Close the top of the can that covers a brush motor. The can is an aluminium tube, 48 mm outside and 44 mm inside, with a 0.5 mm chamfer in its mouth, and it lifts off whole for service, so the lid itself never needs to open.

With the can's upper rim as zero, the motor's end, 33 mm across, lies 4.5 mm below. The motor's 3 mm lead leaves through the top in a standard grommet, made for a 6 mm hole in a 3 mm wall. There is nothing close above.

Keep fine dust out. Someone may well lift the 2.2 kg head by that lead, so allow for 22 N of pull. The edge gets knocked and handled. 200 a year.

As it never opens, the lid is glued in, which seals out dust without screws or a gasket.

The grommet sets the top's thickness at 3 mm, with a 6 mm hole in the middle. The top is 48 mm across, flush with the can, and its edge is chamfered by 0.8 mm for the hands. It stands on a collar of the same width, 5 mm high, which rests on the can's rim.

Below it, a spigot 4 mm long and 43.92 mm across leaves 0.04 mm all round for the adhesive. Less its chamfer and the can's, that gives about 370 mm² of glue, so 22 N of pull is only 0.06 MPa. It ends 0.5 mm above the level of the motor's end. The spigot is hollowed to a ring with a 2.5 mm wall, and the collar carries on its bore, which leaves the lead room to turn towards the grommet.

The grommet alone doesn't hold the lead, which would slide through it and bring all 22 N on the motor's terminals. So the lead gets a 2.5 mm wide cable tie, pulled tight just under the grommet, with an M3 washer between them, which at 7 mm across can't pass the 6 mm hole. Without the collar, the grommet's 1.5 mm lip would leave only 3 mm above the motor, too little for the tie and the lead's turn. The collar makes that 8 mm: 0.5 mm for the washer, about 5 mm for the tie's head and 2.5 mm for the lead's two cores, which leave their jacket under the tie and run to the terminals with some slack.

It is turned from 6061 like the can, so the two expand alike and can be anodised to match.

CAD program (CadQuery, mm):

```python
"""Can lid."""

import cadquery as cq

grommet_hole = 6
can_d = 48
can_wall = 2
can_lid_t = 3
lid_spigot = 4
lid_collar = 5  # room under the grommet for the cable tie and washer that stop the lead

d = can_d - 2 * can_wall - 0.08  # room for the adhesive
top = lid_collar + can_lid_t

lid = (
    cq.Workplane("XY")
    .circle(can_d / 2)
    .extrude(top)
    .faces(">Z")
    .edges()
    .chamfer(0.8)
)
spigot = (
    cq.Workplane("XY")
    .circle(d / 2)
    .extrude(-lid_spigot)
    .faces("<Z")
    .edges()
    .chamfer(0.8)
)
bore = (
    cq.Workplane("XY", origin=(0, 0, -lid_spigot))
    .circle((d - 5) / 2)
    .extrude(lid_spigot + lid_collar)
)
lead_hole = (
    cq.Workplane("XY", origin=(0, 0, lid_collar))
    .circle(grommet_hole / 2)
    .extrude(can_lid_t)
)

result = lid.union(spigot).cut(bore).cut(lead_hole)
```
